A laser scanner stands on top of a trowelling robot, and it needs a roof against drips, slurry and careless hands. One per machine, 20 a year.

Take the front face of the mast as datum. The mast is 62 mm wide and 12 mm thick, with two M4 threads in its top, 6 mm back and 20 mm either side of the middle. It is the only support, because the scanner must see freely to the sides and rear. The scanner is 60 mm square, its middle 60 mm back, and its top is 3 mm below the mast's top. Nothing may touch it.

Someone will lean on the free edge: assume 100 N.

With a single support at the front, the roof is a cantilever, and the 3 mm gap above the scanner sets its thickness. I choose a flat 6061-T6 plate, 70 × 106 × 5 mm. From the mast's rear face, 100 N acts on 94 mm and bends the edge by about 0.55 mm. At 3 mm thick the edge would sag by 2.5 mm, and the plate above the scanner's rear by 1.9 mm, which uses up most of the gap.

The plate covers the scanner by 5 mm at each side and 16 mm at the rear, and ends flush with the mast in front. The corners have a 5 mm radius, since people will brush against them. A hand on the free edge curls round it, and sharp edges could cut it from above and below, so the whole outline is broken by 0.5 mm on both sides.

Two M4 screws hold it. Their heads are countersunk, so nothing on top catches a sleeve or adds height. The outline, holes, countersinks and upper edge break are milled from one side in one clamping. The lower edges can't be reached from there, so they are broken afterwards with a hand chamfering tool.

The model, in OpenSCAD:

```openscad
// Scanner roof. Its underside is z = 0; the mast's front face, the datum, is at y = -230, and +y runs back.

$fn = 96;

STAND = 102;  // side of the square base under mast and scanner
STAND_Y = -179;
STAND_FRONT = STAND_Y - STAND / 2;
MAST_T = 12;
MAST_SCREW = 20;
ROOF_W = 70;
ROOF_L = 106;
ROOF_T = 5;
ROOF_R = 5;
CLEAR = 4.5;  // M4
SINK = 9;  // ISO 10642
MAST_Y = STAND_FRONT + MAST_T / 2;
edge = 0.5;  // above and below, since hands curl round the free edge; the lower ones are broken after milling
eps = 0.01;

// A disc on z = 0 with both rims chamfered.
module chamfered_disc(r, t, c) {
    cylinder(h = t, r = r - c);
    translate([0, 0, c])
        cylinder(h = t - 2 * c, r = r);
}

module plate() {
    hull()
        for (x = [-ROOF_W / 2 + ROOF_R, ROOF_W / 2 - ROOF_R],
             y = [STAND_FRONT + ROOF_R, STAND_FRONT + ROOF_L - ROOF_R])
            translate([x, y, 0])
                chamfered_disc(ROOF_R, ROOF_T, edge);
}

// A countersunk hole down through a plate that lies on z = 0.
module sunk_hole(d, sink, t) {
    depth = (sink - d) / 2;
    translate([0, 0, -eps])
        cylinder(h = t + 2 * eps, d = d);
    translate([0, 0, t - depth])
        cylinder(h = depth + eps, r1 = d / 2, r2 = sink / 2 + eps);
}

difference() {
    plate();
    for (s = [-1, 1])
        translate([s * MAST_SCREW, MAST_Y, 0])
            sunk_hole(CLEAR, SINK, ROOF_T);
}
```
